This is the mouldboard of a small tracked snow plough: it rolls snow forward, and lifts up to 20 kg of it. The path cleared must be at least 1,150 mm wide, and the machine no wider than 1,450 mm.

Heights are above the ground, with the blade lowered. A 30 mm square tube, welded along the back, stiffens it; the tube's lower side is at 130 mm. Arms to the machine stand behind it at 493 mm each side of the middle, and 6 mm gussets at 608 mm; both are welded to the sheet's back and support it from the tube down to 38 mm. A 10 mm rubber scraper reaches the ground and is held to the blade's lower front by a row of M6 screws, 84 mm apart and about 50 mm up. The tracks can push 1,800 N, and the ground can return all of it at the scraper's edge. Salt and slush throughout. 300 a year.

Snow rolls forward off a hollow face. Rolling a true curve needs another machine, so I fold one laser-cut sheet twice, by 17° and 20°. This gives three flat strips, 90, 90 and 64 mm deep. Flat strips also let the stiffener and scraper seat fully.

The width is 1,290 mm, inside the limit and well over the path asked for. The upper corners are rounded to 45 mm.

Thickness follows from the overhang below the tube. Spread over the width, 1,800 N at the ground bends the sheet with 1,800 × 130/1,290 = 181 N mm per millimetre. For that alone 3 mm would do, at 121 MPa. A 2 mm sheet would see 272 MPa and stay bent, since S235 yields at 235 MPa.

That holds only for a spread load. A kerb stone can return all 1,800 N at one spot. Fanning out at 45°, it reaches the tube over 2 × 130 = 260 mm, and bends the sheet with 1,800 × 130/260 = 900 N mm per millimetre. Near the ends the gussets and arms carry such a blow to the tube, but in the middle a 3 mm sheet would see 600 MPa, over twice its yield, and stay bent. A 4 mm sheet would still see 338 MPa. So the sheet is 5 mm thick, and sees 216 MPa.

I ask the neighbours' designers for two things to suit. The tube, arms and all else welded behind must fit a back that lies 5 mm behind the face. The scraper screws must be M6 × 30: a 5 mm clamp strip, the 10 mm rubber and the sheet take up 20 mm, which leaves 10 mm for a lock nut.

Sixteen 6.6 mm holes at 84 mm pitch lie 46 mm down the lowest strip, and reach to within 15 mm of each end.

CAD program (CadQuery, mm):

```python
"""Snow blade, drawn raised: turned up 39° from its lowered position, about the line x = 457, z = 145.

X points forward, Z up from the ground, and y = 0 is the middle.
"""

from math import cos, radians, sin
import cadquery as cq

CLEAR = {3: 3.4, 4: 4.5, 5: 5.5, 6: 6.6, 8: 9, 10: 11}
BLADE_HALF = 645
BLADE_T = 5  # a kerb stone's blow in the middle would leave a thinner sheet bent
BLADE_CORNER = 45
BLADE_TOP, BLADE_FACETS = (569, 393), [(90, -74), (90, -57), (64, -37)]  # length and slope of each facet
SCRAPER_SCREW = 46
SCRAPER_SCREWS = 16
SCRAPER_PITCH = 84


def polar(r, angle, centre=(0, 0)):
    return centre[0] + r * cos(radians(angle)), centre[1] + r * sin(radians(angle))


def bent(points, t, r, half):
    """A sheet t thick that lies to the left of the line through points, bent to the inner radius r, and half wide to each side."""
    line = [cq.Vector(*p) for p in points]
    left = [cq.Vector(a.y - b.y, b.x - a.x).normalized() for a, b in zip(line, line[1:])]
    back = [line[0] + left[0] * t, *(p + (a + b) * (t / (1 + a.dot(b))) for p, a, b in zip(line[1:], left, left[1:])), line[-1] + left[-1] * t]
    sheet = cq.Workplane("XZ").polyline([(p.x, p.y) for p in back + line[::-1]]).close().extrude(half, both=True)
    for p, q, a, b in zip(line[1:], back[1:], left, left[1:]):
        outer, inner = (p, q) if a.cross(b).z > 0 else (q, p)
        for corner, radius in ((outer, r + t), (inner, r)):
            sheet = sheet.edges("|Y").edges(cq.selectors.NearestToPointSelector((corner.x, 0, corner.y))).fillet(radius)
    return sheet


BLADE_LINE = [BLADE_TOP]
for length, slope in BLADE_FACETS:
    BLADE_LINE.append(polar(length, slope, BLADE_LINE[-1]))


def facet_plane(k, along):
    """X runs down the facet, and Z out of its face."""
    slope = BLADE_FACETS[k][1]
    (x, z), (dx, dz) = polar(along, slope, BLADE_LINE[k]), polar(1, slope)
    return cq.Plane(origin=(x, 0, z), xDir=(dx, 0, dz), normal=(-dz, 0, dx))


blade = bent(BLADE_LINE[::-1], BLADE_T, BLADE_T, BLADE_HALF)
blade = blade.faces(">Z").edges("not |Y").fillet(BLADE_CORNER)
screws = (
    cq.Workplane(facet_plane(2, SCRAPER_SCREW))
    .rarray(1, SCRAPER_PITCH, 1, SCRAPER_SCREWS)
    .circle(CLEAR[6] / 2)
    .extrude(-(BLADE_T + 1))
)

result = blade.cut(screws)
```
